- This part holds the thigh of a robot leg, which pitches from 60° up to 80° down between its sides.
- Datum: the horizontal lift axis at the leg's mid-plane; x outboard, y along the axis, z up; mm.
- Thigh: 32 wide, inner end rounded at 16 radius.
- On one side a servo horn faces out at 18.5 from the mid-plane. It has a 4 mm centring recess, and its arm points outboard with 1.6 mm screws at 7 and 13. Stall torque 0.18 N m.
- On the other side a pivot bush faces out at 17.9, with a 3.9 mm screw shoulder. Right legs swap the two sides; one part must serve both.
- Hip bracket: flat face at x = -20.5, 35 wide, z from -22.8 to 16.5. M3 holes at y, z = (±9.5, 9.5) and (±12, -9.5), 2 mm pin holes at (±13.5, 0), a 12 mm lead passage at (0, -7) and tie slots above it.
- Foot load up to 3.9 N, 21 outboard of the lift axis.
- Looks matter: the sides are in full view. 600 a year.

Horn and bush face outward on opposite sides of the thigh, so the yoke is a U with 37 mm between its cheeks. That touches the horn and leaves 0.6 mm of end play at the bush. Laser-cut 5052-H32, 1 mm thick, needs two folds and no mould.

Both cheeks get the same 4 mm bore and the same row of 1.7 mm horn holes, which lets one part fit left and right legs. The bores are reamed in line after folding.

The inside of the web lies 19.5 mm behind the lift axis, 3.5 mm clear of the thigh's rounded end. The web copies the bracket's hole pattern. Two pins set the yoke square, so the screws only clamp.

The cheeks are 33 mm high and run out to rounded points, with three triangular cuts round the pivot as ornament.

CAD program (CadQuery, mm):

```python
"""Hip yoke."""

import math
import cadquery as cq

FORK_T = 1.0  # sheet of the hip bracket and the yoke
BEND_R = 1.0
FORK_FOLD = BEND_R + FORK_T
M3_CLEAR = 3.4
CENTRE_HOLE = 4.0  # reamed in line; takes the shoulder of the horn screw or of the pivot screw, so that one link serves left and right
ARM_ROW = (4.0, 7.0, 10.0, 13.0)  # the row of holes over a horn
ARM_CLEAR = 1.7
TIE_T = 1.0
TIE_SPAN = 3.4
TIE_SLOT = (3.6, 1.4)
HIP_TIE_Z = 4.5
FORK_GAP = 2.5  # between a fork and the link inside it
HIP_BACK = 17.5
POINT_R = 5.0
COXA = 38.0  # swing axis to lift axis
YOKE_H, YOKE_SHOULDER, YOKE_POINT = 33.0, -6.0, 24.0
YOKE_BACK = COXA - HIP_BACK
HIP_SCREW_Z, HIP_SCREW_Y = 9.5, 9.5
HIP_LOW_SCREW_Y = 12.0  # the lower pair stands clear of the rubber grommet that lines the lead hole
HIP_SCREWS = [(s * y, z) for y, z in ((HIP_SCREW_Y, HIP_SCREW_Z), (HIP_LOW_SCREW_Y, -HIP_SCREW_Z)) for s in (1, -1)]
HIP_PIN_D = 2.0
HIP_PINS = ((13.5, 0.0), (-13.5, 0.0))
LEAD_HOLE, LEAD_HOLE_DROP = 12.0, 7.0  # through both webs
YOKE_SIDE_SLIT = ((-10.0, 9.0), (10.0, 4.0), (-3.0, 4.5))
YOKE_BACK_SLIT = ((-11.5, 7.0), (-11.5, -7.0), (-8.0, 0.0))
SLIT_R = 0.4
THIGH_W = 32.0
FORK_INSIDE = THIGH_W + 2 * FORK_GAP  # between the yoke's cheeks
FORK_W = FORK_INSIDE + 2 * FORK_T


def opening(corners):
    """An ornamental triangle with eased corners."""
    return cq.Sketch().polygon([*corners, corners[0]]).vertices().fillet(SLIT_R)


def leaf(root, shoulder, point, width):
    """A pointed leaf along x: straight from its root to the shoulder, then two arcs to the point."""
    half, run = width / 2, point - shoulder
    arc_r = (run**2 + half**2) / width
    drop = arc_r - half  # the arc's centre lies this far beyond the middle line
    reach = math.sqrt((arc_r - POINT_R) ** 2 - drop**2)  # shoulder to the centre of the rounded point
    scale = arc_r / (arc_r - POINT_R)
    touch_x, touch_z = shoulder + reach * scale, drop * scale - drop
    return (
        cq.Workplane("XZ", origin=(0, FORK_W / 2, 0))
        .moveTo(root, half)
        .lineTo(shoulder, half)
        .tangentArcPoint((touch_x, touch_z), relative=False)
        .tangentArcPoint((touch_x, -touch_z), relative=False)
        .tangentArcPoint((shoulder, -half), relative=False)
        .lineTo(root, -half)
        .close()
    )


# the leaf across the full width, folded at the back and hollowed to web and cheeks
inside = (
    cq.Workplane("XY", origin=(FORK_T - YOKE_BACK, 0, 0))
    .box(YOKE_BACK + YOKE_POINT, FORK_INSIDE, 2 * YOKE_H, centered=(False, True, True))
    .edges("|Z and <X")
    .fillet(BEND_R)
)
yoke = (
    leaf(-YOKE_BACK, YOKE_SHOULDER, YOKE_POINT, YOKE_H)
    .extrude(FORK_W)
    .edges("|Z and <X")
    .fillet(FORK_FOLD)
    .cut(inside)
)

# through both cheeks
cheek_holes = (
    cq.Workplane("XZ", origin=(0, FORK_W / 2, 0))
    .circle(CENTRE_HOLE / 2)
    .pushPoints([(r, 0) for r in ARM_ROW])
    .circle(ARM_CLEAR / 2)
    .extrude(FORK_W)
)
slits = (
    cq.Workplane("XZ", origin=(0, FORK_W / 2, 0))
    .placeSketch(
        opening(YOKE_SIDE_SLIT),
        opening([(x, -z) for x, z in YOKE_SIDE_SLIT]),
        opening(YOKE_BACK_SLIT),
    )
    .extrude(FORK_W)
)

# The holes that bracket and yoke share; x is across the leg, y is up from the lift axis.
tie_y = (TIE_SPAN + TIE_T) / 2
hip_web_holes = (
    cq.Workplane("YZ", origin=(-YOKE_BACK, 0, 0))
    .pushPoints(HIP_SCREWS)
    .circle(M3_CLEAR / 2)
    .pushPoints(HIP_PINS)
    .circle(HIP_PIN_D / 2)
    .pushPoints([(0, -LEAD_HOLE_DROP)])
    .circle(LEAD_HOLE / 2)
    .pushPoints([(-tie_y, HIP_TIE_Z), (tie_y, HIP_TIE_Z)])
    .slot2D(*TIE_SLOT, 90)
    .extrude(FORK_T)
)

result = yoke.cut(cheek_holes).cut(slits).cut(hip_web_holes)
```
